Needed: 1,200 pins a year, each the hinge of one gripper jaw. Measured along the axis from the middle, the jaw's hub reaches 6.15 mm each way. The housing's cheeks carry the pin from 6.25 to 11.5 mm, in 6 mm bores. Outside that, each cheek has a recess 11.2 mm wide, open to one side, that ends at the cheek's face at 14 mm; nothing may stand out past it. The jaw swings 22° in grease and loads the pin with up to 5 kN at its middle. A fitter must be able to take the pin out by hand, without a press.

Hand removal rules out a press fit, so the pin floats in cheeks and jaw and is kept by an E-clip at each end. The recesses hold the clips. A pin 28 mm long would end flush only while it is centred: the 0.6 mm clips let it slide 0.2 mm each way, so an end could stand 0.2 mm out past the cheek's face. The pin is therefore 27.4 mm long, and its ends stay at least 0.1 mm inside.

It is turned from 100Cr6, hardened through and centreless ground to 5.97 mm over its whole length. The load shears it at two planes: 2,500 N on 28 mm² is 89 MPa. Bending asks more of it. With the load spread evenly over hub and cheeks, each half has a lever of 8.875 - 3.075 = 5.8 mm, and 2,500 N x 5.8 mm on a section modulus of 20.9 mm³ is 694 MPa. At about 60 HRC the steel yields above 1,500 MPa, so the pin holds.

The clip grooves are 5 mm across and 0.7 mm wide, and start 11.6 mm from the middle. That puts them just outside the cheeks' bearing length, where they weaken nothing that is loaded. Small end chamfers lead the pin through the bores.

The model, in CadQuery:

```python
"""Pivot pin. From its middle."""

import cadquery as cq

HEAD_DEPTH = 28
LEAD_IN = 0.3
PIVOT_D = 6
CLIP_RECESS_DEPTH = 2.5
PIN_D = PIVOT_D - 0.03
PIN_LENGTH = HEAD_DEPTH - 0.6  # the ends stay inside the cheeks' faces when the pin slides 0.2 in its clips
CLIP_BORE = 5
CLIP_T = 0.6
PIN_GROOVE_W = CLIP_T + 0.1
PIN_GROOVE_Y = HEAD_DEPTH / 2 - CLIP_RECESS_DEPTH + 0.1

pin = cq.Workplane("XY").cylinder(PIN_LENGTH, PIN_D / 2).faces("|Z").edges().chamfer(LEAD_IN)

groove = (
    cq.Workplane("XY")
    .workplane(offset=PIN_GROOVE_Y)
    .circle(PIN_D)
    .circle(CLIP_BORE / 2)
    .extrude(PIN_GROOVE_W)
)

result = pin.cut(groove).cut(groove.mirror("XY"))
```
